This cover closes the end opening of a nitrogen-filled hull, over the edge where the deck turns down 30°. Measure from that crease on the hull's centreline: u inward on the level, s down the slope.

- The opening is 540 wide, from u 172 to s 252. The deck ends at s 287 and has a 15 mm outside bend radius.
- Stops hold the cover 3.4 mm off the deck, on a gasket. They have M6 studs at u 194 (seven, 94 apart), an M6 knob at s 271 in the middle, and M8 bolts at x ±102, ±204, ±306 on s 271 and at x ±306 on s 177 and 83.
- The neighbouring cover ends at u 215.
- Load rails stand with their inner faces at x ±300 and their undersides level with the deck's top. They end 30 mm past the crease.
- It carries two M16 sockets at x ±70, s 194, and an M8 antenna at x -54, s 100.

Proof pressure is 20 mbar. It gets wet and dirty. Three a year.

One folded sheet covers both faces, so no joint crosses the crease. I use 2.5 mm S355, laser cut, folded once and painted. The pressure pushes it off the deck, so only its fixings hold it. Taken as a flat, simply supported strip between their rows at u 194 and s 271, 465 mm apart, it sees 0.75 x 0.002 x 465²/2.5² = 52 MPa at proof pressure.

The inside bend radius is 18.4 mm: the deck's 15 plus the 3.4 gap. The gasket is therefore squeezed equally round the bend.

On the level the sheet is 596 mm wide, to drop between the rails with 2 mm on each side. From 20 mm down the slope it widens to 636, which gives the outer bolts metal around them. There its top already lies about 5 mm below the rails.

The upper edge stops 2 mm short of the next cover. Holes of 10 mm for M8 and 7.5 for M6 let the cover settle over all 18 fixings.

CAD program (CadQuery, mm):

```python
"""Rear cover. The origin is on the ground under the hull's middle: y runs outward, z up, and x to the right as one looks outward. The crease is at y 651.8, z 715."""

import math
import cadquery as cq

HULL_TOP = 715
NOSE_Y, NOSE_Z, NOSE_R, SLOPE = 895, 436, 120, 30
DECK_T = 5
DECK_R = 10
DECK_END = 287
COVER_T = 2.5
GASKET_SET = 3.4
COVER_W, APRON_W, COVER_SEAM, SEAM_GAP = 596, 636, 438, 2
COVER_STEP, COVER_END = 20, DECK_END
BOLT_PITCH, BOLT_ROW, BOLT_SIDE_PITCH = 102, 271, 94
WING_PITCH = 94
WING_Y = 458
SOCKET_X, SOCKET_S, ANTENNA_AT = 70, 194, (-54, 100)
BOLT_SPOTS = [(k * BOLT_PITCH, BOLT_ROW) for k in (-3, -2, -1, 1, 2, 3)] + [(k * BOLT_PITCH, BOLT_ROW - n * BOLT_SIDE_PITCH) for k in (-3, 3) for n in (1, 2)]
WING_SPOTS = [(k * WING_PITCH, WING_Y) for k in range(-3, 4)]
APRON_KNOB = (0, BOLT_ROW)


def way(degrees):
    return cq.Vector(math.cos(math.radians(degrees)), math.sin(math.radians(degrees)))


NOSE_TOP = cq.Vector(NOSE_Y, NOSE_Z) + way(90 - SLOPE) * NOSE_R
CREASE = NOSE_TOP - way(-SLOPE) * ((HULL_TOP - NOSE_TOP.y) / way(-SLOPE).y * -1)
DECK_PLANE = cq.Plane.XY(origin=(0, 0, HULL_TOP))
SLOPE_PLANE = cq.Plane(origin=(0, CREASE.x, HULL_TOP), xDir=(1, 0, 0), normal=(0, way(SLOPE).y, way(SLOPE).x))


def pins(plane, spots, diameter):
    return cq.Workplane(plane).pushPoints(spots).circle(diameter / 2).extrude(10)


def end_sheet(lift, thick, knob_hole, bolt_hole):
    """A sheet that lies lift above the deck: level between the rails, then wider down the slope."""
    high = lift + thick
    start = COVER_SEAM + SEAM_GAP / 2
    end = CREASE + way(-SLOPE) * COVER_END
    top_end = end + way(90 - SLOPE) * high
    low_end = end + way(90 - SLOPE) * lift

    # both faces bend about one centre under the crease
    inner = DECK_R + DECK_T + lift
    outer = inner + thick
    depth = DECK_R + DECK_T
    centre = CREASE - cq.Vector(depth * math.tan(math.radians(SLOPE / 2)), depth)
    top_bend = [centre + way(a) * outer for a in (90, 90 - SLOPE / 2, 90 - SLOPE)]
    low_bend = [centre + way(a) * inner for a in (90 - SLOPE, 90 - SLOPE / 2, 90)]

    sheet = (
        cq.Workplane("YZ")
        .moveTo(start, HULL_TOP + high)
        .lineTo(top_bend[0].x, top_bend[0].y)
        .threePointArc(top_bend[1].toTuple(), top_bend[2].toTuple())
        .lineTo(top_end.x, top_end.y)
        .lineTo(low_end.x, low_end.y)
        .lineTo(low_bend[0].x, low_bend[0].y)
        .threePointArc(low_bend[1].toTuple(), low_bend[2].toTuple())
        .lineTo(start, HULL_TOP + lift)
        .close()
        .extrude(APRON_W / 2, both=True)
    )
    steps = (
        cq.Workplane(SLOPE_PLANE)
        .pushPoints([(x, COVER_STEP - COVER_END / 2) for x in (-APRON_W / 2, APRON_W / 2)])
        .rect(APRON_W - COVER_W, COVER_END)
        .extrude(200, both=True)
    )
    return (
        sheet.cut(steps)
        .cut(pins(DECK_PLANE, WING_SPOTS, knob_hole))
        .cut(pins(SLOPE_PLANE, [APRON_KNOB], knob_hole))
        .cut(pins(SLOPE_PLANE, BOLT_SPOTS, bolt_hole))
    )


cover = (
    end_sheet(GASKET_SET, COVER_T, 7.5, 10)
    .cut(pins(SLOPE_PLANE, [(-SOCKET_X, SOCKET_S), (SOCKET_X, SOCKET_S)], 16.4))  # M16 panel sockets
    .cut(pins(SLOPE_PLANE, [ANTENNA_AT], 8.4))  # M8 antenna
)

result = cover
```
